A belt-driven slide runs inside a 3,500 mm track, and this part closes the track's top while the slide passes around it. Take the track's middle, at the height of this part's 12.5 deep seats on the end plates, as datum. The end plates start at ±1,750 along the track and have M4 threads at ±64 across, ±1,756 along. Each has two pockets, 8 wide, 12.5 deep and 29 high, centred at ±52 across. At -1,750 the seat is a 1.5 mm sheet that lies on the plate, and its notches for the ribs are only 12 deep. The slide leaves 144 mm of width and 7 mm above the datum. It offers two plastic glides at ±52 across, 25.5 below the datum, and travels 1,500 each way. The belt's back runs 8.25 mm below the datum, 50 wide. With the slide at mid-travel, a driver must reach eight M5 button heads at ±35.5 across, ±27 and ±81 along. These heads travel with the slide, their tops 1.7 mm below the datum. A 5 mm key must reach four screws at ±60 across, -1,685 and -1,725 along. Dry hall; 24 a year.

The cover has to span 3.5 m without touching the belt. A flat strip would hang on it, so I extrude a 140 x 2.5 mm strip with two ribs, 3 thick and 25 deep, at ±52. This section has about 28,000 mm⁴ and weighs 1.35 kg/m. Free over the whole length it would still sag over 13 mm, more than the 8.25 mm available. The ribs therefore also serve as runners on the slide's glides, 0.5 mm below them. Resting there, the cover clears the slide's button heads by about 1 mm. With the slide at the end of its travel, the long span sags about 6 mm.

The length is 3,523, so each end laps its plate by 11.5 and the ribs end 1 mm short of the pockets' floors, but only 0.5 mm short of the ends of the sheet's notches. The end holes are 5.5 for M4, which leaves room for length errors and warmth. Eight 11 mm holes pass the driver and the screw heads; four 9 mm holes pass only a key. Aluminium 6063 suits the thin section. Only the upper end edges are drawn broken, by 0.3; the other edges of the sawn ends, ribs included, must be deburred too.

The part in CadQuery (millimetres):

```python
"""Track cover."""

import cadquery as cq


def both(half, middle=0):
    return (middle - half, middle + half)


def grid(us, vs):
    return [(u, v) for u in us for v in vs]


CLEAR = {3: 3.4, 4: 4.5, 5: 5.5, 6: 6.6, 8: 9}
TRACK_L = 3500
TRACK_END = TRACK_L / 2
COVER_Z, COVER_W, COVER_T, COVER_LAP = 105, 140, 2.5, 11.5
COVER_RIB_X, COVER_RIB_Z, COVER_RIB_T = 52, 80, 3
COVER_BOLT_X, COVER_BOLT_IN = 64, 6
COVER_END_BREAK = 0.3  # filed on the sawn ends' upper edges, as no table takes this length
IDLER_Y = -1705
FORK_BOLTS = grid(both(60), both(20))
FORK_ACCESS = 9
CLAMP_BOLTS = grid(both(35.5), (-81, -27, 27, 81))
CLAMP_ACCESS = 11  # with the slide at mid-travel, the driver and the M5 button heads pass through these holes


def shifted(points, du=0, dv=0):
    return [(u + du, v + dv) for u, v in points]


COVER_BOLTS = grid(both(COVER_BOLT_X), both(TRACK_END + COVER_BOLT_IN))
COVER_L = 2 * (TRACK_END + COVER_LAP)

cover = (
    cq.Workplane("XY")
    .box(COVER_W, COVER_L, COVER_T, centered=(True, True, False))
    .edges("|X and >Z")
    .chamfer(COVER_END_BREAK)
)

ribs = (
    cq.Workplane("XY")
    .pushPoints(grid(both(COVER_RIB_X), (0,)))
    .rect(COVER_RIB_T, COVER_L)
    .extrude(-(COVER_Z - COVER_RIB_Z))
)

cover = (
    cover.union(ribs)
    .copyWorkplane(cq.Workplane("XY", origin=(0, 0, COVER_T)))
    .pushPoints(COVER_BOLTS)
    .hole(CLEAR[5], COVER_T)
    .pushPoints(CLAMP_BOLTS)
    .hole(CLAMP_ACCESS, COVER_T)
    .pushPoints(shifted(FORK_BOLTS, 0, IDLER_Y))
    .hole(FORK_ACCESS, COVER_T)
)

result = cover
```
